In a small clockwork toy, two rubber shoes spin on the fastest shaft and swing outward as it speeds up. They need a fixed surface to drag on, so that the toy doesn't race.

- Shoes: their pads lie on a 16.0 mm circle at rest. They run from 0.7 to 4.6 mm off the motor's side plate and must turn freely at low speed.
- Mounting: the side plate has a 1.65 mm hole on the shaft's axis. A fixed pin goes through it, with a 1.6 mm end and a 2.4 mm shoulder that can clamp up to 0.25 mm of material against the plate.
- Room: neighbouring pins limit the outside to 17.6 mm diameter. A spark wheel starts 5.9 mm off the plate. The tube that holds its flint starts 5.1 mm off the plate, and runs outward from near the wheel to beyond the 17.6 mm circle.
- Drag torque: up to 0.7 N mm, at up to 2,300 rpm, for about ten seconds at a time.
- 30,000 a year.

The room sets the wall. Between shoes on a 16.0 mm circle and the 17.6 mm limit there is 0.8 mm at each side for clearance and material. A drawn cup of 0.25 mm DC01 fits: bore 16.6 mm, outside 17.1 mm. A moulded cup would need a thicker wall, and rubbing rubber would warm it more than steel.

The bore leaves 0.3 mm round the resting pads, so they run free at low speed and need to swing out only a little before they drag.

The cup is 4.7 mm high. Its rim reaches just past the shoes' far edge and stays 0.4 mm short of the flint's tube, which crosses it, and 1.2 mm short of the spark wheel. The floor has a 1.65 mm hole and is clamped flat on the plate by the pin's shoulder. With 0.7 N mm to resist, that clamp is enough, and the drum needs no key. The inner corner radius of 0.6 mm ends 0.15 mm past the shoes' near edge, where it narrows the bore by only 0.02 mm a side. A tin coat keeps the bore from rusting.

The part in OpenSCAD (millimetres):

```openscad
// Governor drum.

$fn = 96;

TIN = 0.25;
TENON_D = 1.6;
TENON_PLAY = 0.05;
DRUM_BORE = 16.6;
DRUM_H = 4.7;
DRUM_EDGE_R = 0.6;

eps = 0.01;

// Half the section of a round block in (r, z), with its top edge rounded.
module half_section(r, h, edge_r) {
    hull() {
        square([r, h - edge_r]);
        square([r - edge_r, h]);
        translate([r - edge_r, h - edge_r]) circle(edge_r);
    }
}

// The drum's section, from the hole in its floor to its rim at z = 0.
module profile() {
    difference() {
        half_section(DRUM_BORE / 2 + TIN, DRUM_H, DRUM_EDGE_R + TIN);
        translate([0, -eps])
            half_section(DRUM_BORE / 2, DRUM_H - TIN + eps, DRUM_EDGE_R);
        translate([-eps, -eps])
            square([(TENON_D + TENON_PLAY) / 2 + eps, DRUM_H + 2 * eps]);
    }
}

rotate_extrude() profile();
```
